A drone's battery is changed after every flight, by hand and often with gloves. A tray carries it in a cradle on top of the tank; 3,000 trays a year.

Datum: on the cradle's floor, midway between the four studs, y to the rear.
- Battery: 152 wide, 230 long, 94 high, 4.3 kg, centred at y = -3. Its front corners are cut off. It rests on 6 mm rubber pads.
- Two 25 mm straps, at y = -50 and 50, hold it to the tray.
- The cradle is 172 mm wide at its floor and ends at y = -128 in front. Its sides are 22 mm high, and the rear is open: the floor ends at y = 158, and 7 mm below it the tank's rear face stands out to y = 162.
- Four fixed studs at (±54, ±92) have 7 mm shoulders, 2.5 mm high, under 11 mm heads.
- A fixed pin at (0, 143) has a head 9 mm across and 2 mm high.
- The tray must not slide off rearward under 42 N.
- Rain and pesticide must drain away.

The studs suggest the movement: the tray drops over their heads through 12 mm keyholes and slides 14 mm forward, so that its 2.4 mm floor lies under them. A tongue cut from the floor then falls over the pin and stops it from sliding back. Lifting the tongue by 3° raises it nearly 3 mm at the pin, enough to clear the 2 mm head, and strains the plastic by only about 0.3 %. The tongue ends at y = 175, 17 mm beyond the floor's edge and 13 mm beyond the tank's rear face, so that a gloved finger gets under it. If it were 12 mm shorter, it would stand out only 5 mm and 1 mm, too little for that.

Glass-filled nylon is stiff enough for the thin floor and still lets the tongue bend. Flanges at 24 mm, just above the level of the cradle's sides, hold the strap slots, with room for the strap underneath. The 8 mm thick rear wall is the handle; its ribs keep it light and give gloves a grip. Twelve slots in the floor save weight, but they don't drain it by themselves: the tray lies flat on the cradle's floor, which closes them from below, and about 11 ml would stay in them and 1.5 ml in the keyholes. So a groove 1 mm deep and 7 mm wide in the underside leads from the outer end of each slot, and from each keyhole, to the tray's side, from where the water can run to the open rear. The cradle's floor is level, so the last of the water leaves only as the drone tilts in flight.

The mould parts under the flanges. One slide forms the rear wall's ribs and the opening over the tongue.

CAD program (CadQuery, mm):

```python
"""Battery tray."""

from math import cos, radians, sin, tan
import cadquery as cq

DRAFT = 1
FINE_DRAFT = 0.7
BATTERY, BATTERY_Y, BATTERY_FACET, BATTERY_CORNER = (152, 230, 94), -3, (43, 13), 5  # 12 cells, 16 Ah
TRAY_T, TRAY_WALL, TRAY_RIM, TRAY_FLANGE_X, TRAY_BACK, TRAY_BACK_X = 2.4, 2.8, 24, 88, 127, 60
TRAY_CHEEK = [(66, TRAY_RIM + TRAY_WALL), (84, 56), (108, 56), (TRAY_BACK, 30)]  # y, z
GRIP_T, GRIP_SAG, GRIP_RIB_T, GRIP_PITCH, GRIP_POCKETS = 8, 3, 1.8, 8.4, 7  # the rear wall, with its chevron ribs
LATCH_ROOT = 88
LATCH_TIP = 175  # 13 beyond the tank's rear face, for a gloved finger
LATCH_HALF = 22
LATCH_SLIT = 1.5
LATCH_ROOM = 6.5
TRAY_STUD_AT, TRAY_STUD, KEYHOLE_D, KEYHOLE_TRAVEL = (54, 92), (7, 2.5), 12, 14  # shoulder of a DIN 923 M5 screw
LOCK_PIN_Y, LOCK_PIN_HEAD = 143, (9, 2)
TRAY_SLOT, TRAY_SLOT_AT, TRAY_SLOT_PITCH, TRAY_SLOTS, TRAY_SLOT_ANGLE = (50, 8), (33, -8), 24, 6, 25
TRAY_GROOVE = (7, 1)  # width and depth; in the underside, it drains a slot or keyhole to the tray's side
STRAP_Y = (-50, 50)
STRAP_W = 25
STRAP_SLOT_X = (81, 84)


def slope(angle):
    return tan(radians(angle))


def both_sides(points):
    """A right half, closed by its mirror image."""
    return [*points, *((-x, y) for x, y in reversed(points))]


def corners(x, y):
    return [(x, y), (-x, y), (-x, -y), (x, -y)]


BATTERY_FRONT, BATTERY_REAR = (BATTERY_Y + end * BATTERY[1] / 2 for end in (-1, 1))
TRAY_PLAN = both_sides([
    (BATTERY_FACET[0], BATTERY_FRONT - 0.5),
    (BATTERY[0] / 2 + 1, BATTERY_FRONT + BATTERY_FACET[1] - 0.5),
    (BATTERY[0] / 2 + 1, BATTERY_REAR - BATTERY_CORNER),
    (TRAY_BACK_X, TRAY_BACK),
])
# The slots on the right
TRAY_SLOT_PLACES = [
    (TRAY_SLOT_AT[0], TRAY_SLOT_AT[1] + (i - (TRAY_SLOTS - 1) / 2) * TRAY_SLOT_PITCH) for i in range(TRAY_SLOTS)
]
# Where the grooves on the right begin: in the slots' outer ends and in the keyholes
SLOT_REACH = (TRAY_SLOT[0] - TRAY_SLOT[1]) / 2
TRAY_GROOVE_STARTS = [
    *((x + SLOT_REACH * cos(radians(TRAY_SLOT_ANGLE)), y + SLOT_REACH * sin(radians(TRAY_SLOT_ANGLE))) for x, y in TRAY_SLOT_PLACES),
    *((TRAY_STUD_AT[0], y - KEYHOLE_TRAVEL) for y in (-TRAY_STUD_AT[1], TRAY_STUD_AT[1])),
]
GRIP_FACE = cq.Plane.named("XZ", (0, TRAY_BACK + GRIP_T, 0))
GRIP_TOP, GRIP_HALF = TRAY_CHEEK[-1][1], TRAY_BACK_X + 2


def grip_top(x):
    return GRIP_TOP - GRIP_SAG * (1 - (x / GRIP_HALF) ** 2)


def grip_pocket(i):
    """The i-th pocket from the middle of the rear wall; the ribs between them bend further toward the ends."""
    x0, x1 = i * GRIP_PITCH + GRIP_RIB_T / 2, (i + 1) * GRIP_PITCH - GRIP_RIB_T / 2
    foot = LATCH_ROOM + GRIP_RIB_T if x0 < LATCH_HALF else TRAY_T + 0.5
    bends = [0.7 * n * (n < GRIP_POCKETS) for n in (i, i + 1)]
    x1 += (i + 1 == GRIP_POCKETS) * GRIP_RIB_T
    return [(x0, foot), (x1, foot), (x1 + bends[1], GRIP_TOP / 2), (x1, grip_top(x1) - 2), (x0, grip_top(x0) - 2), (x0 + bends[0], GRIP_TOP / 2)]


def latch_window():
    """The room over the latch's tongue, where it passes under the rear wall."""
    wires = []
    for y, g in [(TRAY_BACK - 1, 0), (TRAY_BACK + GRIP_T, (GRIP_T + 1) * slope(DRAFT))]:
        x, top = LATCH_HALF + LATCH_SLIT + g, LATCH_ROOM + g
        wires.append(cq.Wire.makePolygon([cq.Vector(*p) for p in ((-x, y, -1), (x, y, -1), (x, y, top), (-x, y, top))], close=True))
    return cq.Workplane(obj=cq.Solid.makeLoft(wires, True))


flange_top, lean = TRAY_RIM + TRAY_WALL, TRAY_RIM * slope(FINE_DRAFT)
plan = (
    cq.Sketch()
    .polygon([*TRAY_PLAN, TRAY_PLAN[0]])
    .vertices("not >Y").fillet(4)
    .reset()
    .vertices(">Y").fillet(2)
    .reset()
)
waist = cq.Sketch().face(plan.wires().val().offset2D(TRAY_WALL + lean)[0])
plan.reset()

# The inside of the tray
room = cq.Workplane(origin=(0, 0, TRAY_T)).placeSketch(plan).extrude(BATTERY[2], taper=-FINE_DRAFT)

# Walls
at_rim = cq.Workplane(origin=(0, 0, TRAY_RIM)).placeSketch(waist)
lower_walls = at_rim.extrude(-TRAY_RIM, combine=False, taper=FINE_DRAFT)
upper_walls = at_rim.extrude(TRAY_CHEEK[1][1] - TRAY_RIM, combine=False, taper=FINE_DRAFT)
tray = lower_walls.union(upper_walls)

# Flange with its strap slots
flange_front, flange_rear = BATTERY_FRONT + 24, BATTERY_REAR + 3
strap_slots = (
    cq.Workplane(origin=(0, 0, TRAY_RIM))
    .pushPoints([(side * sum(STRAP_SLOT_X) / 2, y) for side in (1, -1) for y in STRAP_Y])
    .rect(STRAP_SLOT_X[1] - STRAP_SLOT_X[0], STRAP_W + 2)
    .extrude(TRAY_WALL)
)
flange = (
    cq.Workplane(origin=(0, (flange_front + flange_rear) / 2, TRAY_RIM))
    .rect(2 * TRAY_FLANGE_X, flange_rear - flange_front)
    .extrude(TRAY_WALL)
    .edges("|Z").fillet(5)
    .cut(strap_slots)
)
above = (
    cq.Workplane("YZ")
    .polyline([(BATTERY_FRONT - 9, flange_top), *TRAY_CHEEK, (LATCH_TIP, GRIP_TOP), (LATCH_TIP, BATTERY[2]), (BATTERY_FRONT - 9, BATTERY[2])])
    .close()
    .extrude(TRAY_FLANGE_X, both=True)
)
tray = tray.union(flange).cut(above)

# Rear wall, with a sagging top
grip = (
    cq.Workplane(GRIP_FACE)
    .polyline(both_sides([(GRIP_HALF - lean, 0), (GRIP_HALF, TRAY_RIM), (GRIP_HALF - 0.1, GRIP_TOP)]))
    .close()
    .extrude(GRIP_T)
)
sag = (
    cq.Workplane(GRIP_FACE)
    .moveTo(-GRIP_HALF, GRIP_TOP)
    .threePointArc((0, grip_top(0)), (GRIP_HALF, GRIP_TOP))
    .close()
    .extrude(GRIP_T + 1)
)
tray = tray.union(grip).cut(sag).cut(room).cut(latch_window())

pockets = cq.Workplane(GRIP_FACE)
for i in range(GRIP_POCKETS):
    pockets = pockets.polyline(grip_pocket(i)).close()
pockets = pockets.extrude(GRIP_T - TRAY_WALL, taper=DRAFT)
tray = tray.cut(pockets).cut(pockets.mirror("YZ"))

# Openings in the floor
slots = cq.Workplane().pushPoints(TRAY_SLOT_PLACES).slot2D(*TRAY_SLOT, TRAY_SLOT_ANGLE).extrude(TRAY_T)
keyholes = (
    cq.Workplane()
    .pushPoints([(x, y - KEYHOLE_TRAVEL) for x, y in corners(*TRAY_STUD_AT)])
    .circle(KEYHOLE_D / 2)
    .extrude(TRAY_T)
)
keyhole_necks = (
    cq.Workplane()
    .pushPoints([(x, y - KEYHOLE_TRAVEL / 2) for x, y in corners(*TRAY_STUD_AT)])
    .slot2D(KEYHOLE_TRAVEL + TRAY_STUD[0] + 0.3, TRAY_STUD[0] + 0.3, 90)
    .extrude(TRAY_T)
)
latch_opening = (
    cq.Workplane(origin=(0, (LATCH_ROOT + TRAY_BACK) / 2, 0))
    .rect(2 * (LATCH_HALF + LATCH_SLIT), TRAY_BACK - LATCH_ROOT)
    .extrude(TRAY_T)
    .edges("|Z").fillet(0.7)
)
tray = tray.cut(slots).cut(slots.mirror("YZ")).cut(keyholes).cut(keyhole_necks).cut(latch_opening)

grooves = cq.Workplane()
for x, y in TRAY_GROOVE_STARTS:
    grooves = grooves.moveTo((x + TRAY_FLANGE_X) / 2, y).rect(TRAY_FLANGE_X - x, TRAY_GROOVE[0])
grooves = grooves.extrude(TRAY_GROOVE[1])
tray = tray.cut(grooves).cut(grooves.mirror("YZ"))

# Latch, its top sloping down behind the tray
latch_side = (
    cq.Workplane("YZ")
    .polyline([
        (LATCH_ROOT - 1, 0),
        (LATCH_TIP, 0),
        (LATCH_TIP, TRAY_T - (LATCH_TIP - TRAY_BACK) * slope(FINE_DRAFT)),
        (TRAY_BACK, TRAY_T),
        (LATCH_ROOT - 1, TRAY_T),
    ])
    .close()
    .extrude(LATCH_HALF + 1, both=True)
)
lock_pin_hole = cq.Workplane().moveTo(0, LOCK_PIN_Y).circle((LOCK_PIN_HEAD[0] + 0.3) / 2).extrude(TRAY_T)
latch = (
    cq.Workplane()
    .polyline(both_sides([(LATCH_HALF, LATCH_ROOT - 1), (LATCH_HALF, LATCH_TIP - 12), (LATCH_HALF - 4, LATCH_TIP)]))
    .close()
    .extrude(TRAY_T)
    .edges("|Z").edges("not <Y").fillet(4)
    .cut(lock_pin_hole)
    .intersect(latch_side)
)

result = tray.union(latch)
```
